Twelve glass fibres end in this block, which aligns them with those of an identical face carrying two pins. Sizes are in mm behind the polished face; the fibre row lies on the axis.
- Face 6.4 x 2.45; twelve fibres Ø0.125 at 0.25 pitch, centred between the pins.
- Pins Ø0.7 at 4.6 pitch need holes Ø0.699 to 0.701, at least 5.5 deep.
- The fibres arrive from behind as a ribbon 3.0 x 0.32, stripped for the first 4 mm, and are bonded in with epoxy.
- A soft guide round the ribbon, 3.42 x 1.6 x 2.5 long, sits flush in the rear.
- The housing's opening is 6.7 x 2.7 up to a shoulder at 6.0, then 7.2 x 3.2; the shoulder must stop the block.
- A plate presses on the rear face at 8.0 with up to 10.7 N. Its two pegs, Ø0.55 at 4.6 pitch, stand 0.8 into the pin holes.
- −40 to +75 °C; 100,000 a year.

Holes held to a micron need a plastic that flows into fine detail and barely creeps, so this is PPS-GF40, moulded round pins. Long pins of 0.127 mm would bend in the melt, so the fibre holes are only 1.0 mm long and then open as cones to 0.22 mm. Behind the cones, a ramp and U-grooves catch each fibre and lead it in.

A window 2.2 x 3.0 mm above the grooves lets in the epoxy and shows the fibres. The chamber behind is 3.3 x 1.0 mm and passes the coated ribbon. The guide has its own pocket at the rear.

The pin holes run the full 8 mm, so their core pins can be held at both ends. The plate's pegs leave 7.2 mm of that for the mating pins. A 7 x 3 mm flange, 2 mm long, overlaps the housing's opening by 0.15 mm all round when centred, and leaves about 0.1 mm a side for float. Glass fibres shrink unevenly, so the hole sizes and places must be proved on the first mouldings.

The model, in FreeCAD:

```python
"""Ferrule. The axis is x: the polished face is at x = -9 and the rear face at x = -1."""

import math

import FreeCAD as App
import Part
from FreeCAD import Vector

DRAFT = 0.5
FACE_X, FERRULE_L, FERRULE_W, FERRULE_T = -9, 8, 6.4, 2.45
PIN_D, PIN_PITCH = 0.7, 4.6
FIBRES, FIBRE_PITCH, FIBRE_HOLE_D, FIBRE_HOLE_L = 12, 0.25, 0.127, 1
GROOVE_D, GROOVE_L, GROOVE_RAMP = 0.22, 1.2, 0.8  # a ramp and U-grooves under the window lead the fibres into their coned holes
FLANGE_L, FLANGE_W, FLANGE_T = 2, 7, 3
CHAMBER_W, CHAMBER_T = 3.3, 1  # epoxy chamber
GLUE_X, GLUE_L, GLUE_W = -6.1, 2.2, 3  # glue window
POCKET_L, POCKET_W, POCKET_T = 2.5, 3.42, 1.6  # pocket for the soft guide
FERRULE_END = FACE_X + FERRULE_L
CHAMBER_X = GLUE_X - GLUE_L / 2
FIBRE_YS = [(i - (FIBRES - 1) / 2) * FIBRE_PITCH for i in range(FIBRES)]
X_AXIS = Vector(1, 0, 0)


def rear_block(length, width, thickness):
    """A block centred on the axis that runs forward from the rear face."""
    return Part.makeBox(length, width, thickness, Vector(FERRULE_END - length, -width / 2, -thickness / 2))


def ferrule_chamber():
    """The room for the epoxy, over a shelf whose grooves run on as cones into the fibre holes."""
    ramp_x, cone_x = CHAMBER_X + GROOVE_L, FACE_X + FIBRE_HOLE_L
    length = FERRULE_END - CHAMBER_X
    inset = length * math.tan(math.radians(DRAFT))
    w, t = CHAMBER_W / 2, CHAMBER_T / 2
    room = Part.makeWedge(-w, 0, -t, -t + inset, -w + inset, w, length, t, t - inset, w - inset)
    room.rotate(Vector(0, 0, 0), Vector(0, 0, 1), 90)
    room.translate(Vector(FERRULE_END, 0, 0))

    shelf = [(CHAMBER_X, 0), (ramp_x, 0), (ramp_x + GROOVE_RAMP, -t), (CHAMBER_X, -t), (CHAMBER_X, 0)]
    profile = Part.Face(Part.makePolygon([Vector(x, -w, z) for x, z in shelf]))
    room = room.cut(profile.extrude(Vector(0, CHAMBER_W, 0)))

    grooves = []
    for y in FIBRE_YS:
        entry = Part.makeCone(FIBRE_HOLE_D / 2, GROOVE_D / 2, CHAMBER_X - cone_x, Vector(cone_x, y, 0), X_AXIS)
        groove = Part.makeCylinder(GROOVE_D / 2, GROOVE_L + GROOVE_RAMP, Vector(CHAMBER_X, y, 0), X_AXIS)
        grooves.append(entry.fuse(groove))
    return room.multiFuse(grooves)


ferrule = rear_block(FERRULE_L, FERRULE_W, FERRULE_T)
ferrule = ferrule.fuse(rear_block(FLANGE_L, FLANGE_W, FLANGE_T))
ferrule = ferrule.cut(rear_block(POCKET_L, POCKET_W, POCKET_T))
ferrule = ferrule.cut(ferrule_chamber())
for y in (-PIN_PITCH / 2, PIN_PITCH / 2):
    ferrule = ferrule.cut(Part.makeCylinder(PIN_D / 2, FERRULE_L, Vector(FACE_X, y, 0), X_AXIS))
for y in FIBRE_YS:
    ferrule = ferrule.cut(Part.makeCylinder(FIBRE_HOLE_D / 2, FERRULE_L, Vector(FACE_X, y, 0), X_AXIS))
window = Part.makeBox(GLUE_L, GLUE_W, FERRULE_T - CHAMBER_T / 2, Vector(CHAMBER_X, -GLUE_W / 2, CHAMBER_T / 4))
ferrule = ferrule.cut(window)

result = ferrule.removeSplitter()
Part.show(result)
```
